We need the piece that joins each leg of the dredge's hoist frame to the deck. Take the middle of the deck pad as datum. The pad is 150 × 150 mm and 20 mm thick, with four through-tapped M12 holes on a 114 mm square. Under it is a sealed buoyancy chamber, so no bolt may reach past the pad. The leg is a steel tube, 88.9 mm outside and 4 mm thick. It stands on the datum and leans 20° from upright, almost exactly over one of the holes. Its top end is welded shut.

When the hoist stalls, the worst leg presses down with about 9 kN and pushes sideways with about 3 kN. The frame must unbolt for repair. It lives outdoors over water. Four per dredge, 80 a year.

The load is mostly straight down on to a solid pad, so a flat plate is enough. I laser-cut it from 12 mm S235, which welds readily to the leg. It matches the pad at 150 × 150 mm, with corners rounded to 6 mm.

Four 13.5 mm holes sit on the 114 mm square, 18 mm from the edges. An M12 × 30 bolt passes 12 mm of foot and leaves 18 mm of thread in the 20 mm pad, so it stays clear of the chamber.

Cut at 20°, the tube's outline reaches 47 mm from the centre towards the hole it leans over. That hole is 81 mm out, which leaves room for the weld and the bolt head. A 20 mm hole in the middle lets hot air out while the last weld closes the tube. Once bolted down, the pad covers it.

CAD program (build123d, mm):

```python
"""Leg foot."""

from build123d import *

CLEAR = {3: 3.4, 4: 4.5, 5: 5.5, 6: 6.6, 8: 9, 10: 11, 12: 13.5, 16: 17.5}  # ISO 273 medium
FOOT_W, FOOT_T, FOOT_BOLTS, VENT_D = 150, 12, (114, 114), 20
ON = (Align.CENTER, Align.CENTER, Align.MIN)
UNDER = (Align.CENTER, Align.CENTER, Align.MAX)


def corners(across, along):
    """A rectangular hole pattern; two holes if one pitch is 0."""
    return sorted({(i * across / 2 + 0, j * along / 2 + 0) for i in (-1, 1) for j in (-1, 1)})


def holes(points, d, plane=Plane.XY, depth=None):
    """Holes square to plane: right through, or to a depth under it."""
    with Locations(plane), Locations(*points):
        if depth:
            Cylinder(d / 2, depth, align=UNDER, mode=Mode.SUBTRACT)
        else:
            Hole(d / 2)


with BuildPart() as foot:
    Box(FOOT_W, FOOT_W, FOOT_T, align=ON)
    fillet(foot.edges().filter_by(Axis.Z), 6)
    holes(corners(*FOOT_BOLTS), CLEAR[12])
    holes([(0, 0)], VENT_D)

result = foot.part
```
